Wanted: the rotor that drives water through a pool robot, 14 cubic metres an hour against 0.05 bar. 60,000 a year.

It sits on an upright motor shaft; heights are from the shaft's end, up positive.
- Shaft: 8 mm, with a flat that leaves 7 mm, over the last 11.5 mm. M3 thread in its end, 8 mm deep.
- Motor: 2,600 rpm, 0.13 N m, anticlockwise seen from above. The water must go up.
- Round housing: bore 68 mm at -5, narrowing to 67.6 mm at +10.
- The shaft seal's boss ends at -14.6.

The water is filtered, chlorinated or salt, up to 35 °C. The rotor must come off with a screwdriver.

High flow at low pressure calls for an axial rotor. Glass-filled polypropylene takes pool water without swelling and keeps the blades' shape.

Three blades on a 15 mm hub reach 66 mm across, 0.8 to 1 mm from the housing. Their lead is 44 mm: 2,600 rpm x 44 mm x 3,240 mm² would move 22 m³/h without slip, so the 14 needed is 63 % of it.

Seen along the shaft each blade covers 100 degrees of its 120, so none overlaps the next and the blades let two mould halves open straight. So does the hub: it is a plain 15 mm cylinder over the blades' height and 0.5 mm beyond at either end, with draft only from there on. The halves meet along the climbing blades, so a hub that is widest at half their height would stand up to 0.08 mm in the way of one half or the other near the blades' ends. Axially the blades are 2.4 mm thick. The pressure loads each with about 5 N, or roughly 9 MPa at the root.

The hub's socket is 11 mm deep with a flat to carry the torque. Only the 5 mm nearest the shaft's end have no draft and grip the shaft; the rest tapers open, with a lead-in. An M3 screw in a well on top holds the rotor.

The part in CadQuery (millimetres):

```python
"""Impeller. z = 0 is the blades' lower edge; the shaft ends at z = 4. Left-handed blades: they throw the water upward when they turn anticlockwise, seen from above."""

import math
import cadquery as cq

THIN = 2.5  # wall of the small mouldings
DRAFT = 0.6
CLEAR = {2.9: 3.3, 3: 3.4, 3.5: 4, 4.2: 4.6}
SHAFT_D = 8
SHAFT_FLAT = 7
IMPELLER_SEAT = 11
IMPELLER_GRIP = 5
IMPELLER_Z, IMPELLER_H, IMPELLER_D, HUB_D, BLADES, PUMP_SHAFT_END = 164, 11.5, 66, 15, 3, 168
BLADE_TURN, BLADE_SWEEP, BLADE_LAND = 94, 20, 7  # degrees: climb (a lead of 44), width, and what is cut off each edge


def turned(corners):
    """A section (r, z) revolved about the z axis."""
    return cq.Workplane("XZ").polyline(corners).close().revolve(360, (0, 0, 0), (0, 1, 0))


def polar(r, degrees):
    return (r * math.cos(math.radians(degrees)), r * math.sin(math.radians(degrees)))


def shaft_seat(z, depth, grip):
    """The socket for a motor shaft with its flat, from z downward: without draft where it grips, and with a lead-in."""
    r, lead = SHAFT_D / 2 + 0.01, 0.5
    mouth = SHAFT_D / 2 + 0.6
    flat = SHAFT_FLAT - SHAFT_D / 2 + 0.01
    slope = math.tan(math.radians(DRAFT))
    socket = turned([
        (0, z),
        (r, z),
        (r, z - grip),
        (r + (depth - lead - grip) * slope, z - depth + lead),
        (mouth - lead, z - depth + lead),
        (mouth, z - depth),
        (0, z - depth),
    ])
    beyond = (
        cq.Workplane("XZ")
        .polyline([
            (flat, z),
            (SHAFT_D, z),
            (SHAFT_D, z - depth),
            (flat + (depth - grip) * slope, z - depth),
            (flat, z - grip),
        ])
        .close()
        .extrude(SHAFT_D, both=True)
    )
    return socket.cut(beyond)


def twisted(inner, outer, start, end, height):
    """A sector between two angles that climbs from z = 0 as the blades do."""
    middle = (start + end) / 2
    wire = (
        cq.Workplane("XY")
        .moveTo(*polar(inner, start))
        .threePointArc(polar(inner, middle), polar(inner, end))
        .lineTo(*polar(outer, end))
        .threePointArc(polar(outer, middle), polar(outer, start))
        .close()
        .val()
    )
    turn = BLADE_TURN * height / IMPELLER_H
    sections = [
        wire.moved(cq.Location(cq.Vector(0, 0, height * k / 6), cq.Vector(0, 0, 1), turn * k / 6))
        for k in range(7)
    ]
    return cq.Workplane(obj=cq.Solid.makeLoft(sections))


def sector(start, end):
    return (
        cq.Workplane("XY", origin=(0, 0, -1))
        .polyline([(0, 0), *(polar(IMPELLER_D, a) for a in (start, (start + end) / 2, end))])
        .close()
        .extrude(IMPELLER_H + 2)
    )


seat = PUMP_SHAFT_END - IMPELLER_Z
foot = seat - IMPELLER_SEAT
vane = (
    twisted(HUB_D / 2 - 1, IMPELLER_D / 2, 0, BLADE_SWEEP, IMPELLER_H)
    .intersect(sector(BLADE_LAND, BLADE_TURN + BLADE_SWEEP - BLADE_LAND))
    .mirror("XZ")
)

impeller = turned([
    (0, foot),
    (HUB_D / 2 - 0.2, foot),
    (HUB_D / 2, -0.5),
    (HUB_D / 2, IMPELLER_H + 0.5),
    (HUB_D / 2 - 0.1, IMPELLER_H + 1),
    (4.6, IMPELLER_H + 1),
    (4.4, seat + THIN),
    (0, seat + THIN),
])  # no draft along the blades, where the mould's halves meet
for k in range(BLADES):
    impeller = impeller.union(vane.rotate((0, 0, 0), (0, 0, 1), 360 / BLADES * k))

screw_hole = cq.Workplane("XY", origin=(0, 0, seat)).circle(CLEAR[3] / 2).extrude(THIN)
impeller = impeller.cut(shaft_seat(seat, IMPELLER_SEAT, IMPELLER_GRIP)).cut(screw_hole)

result = impeller
```
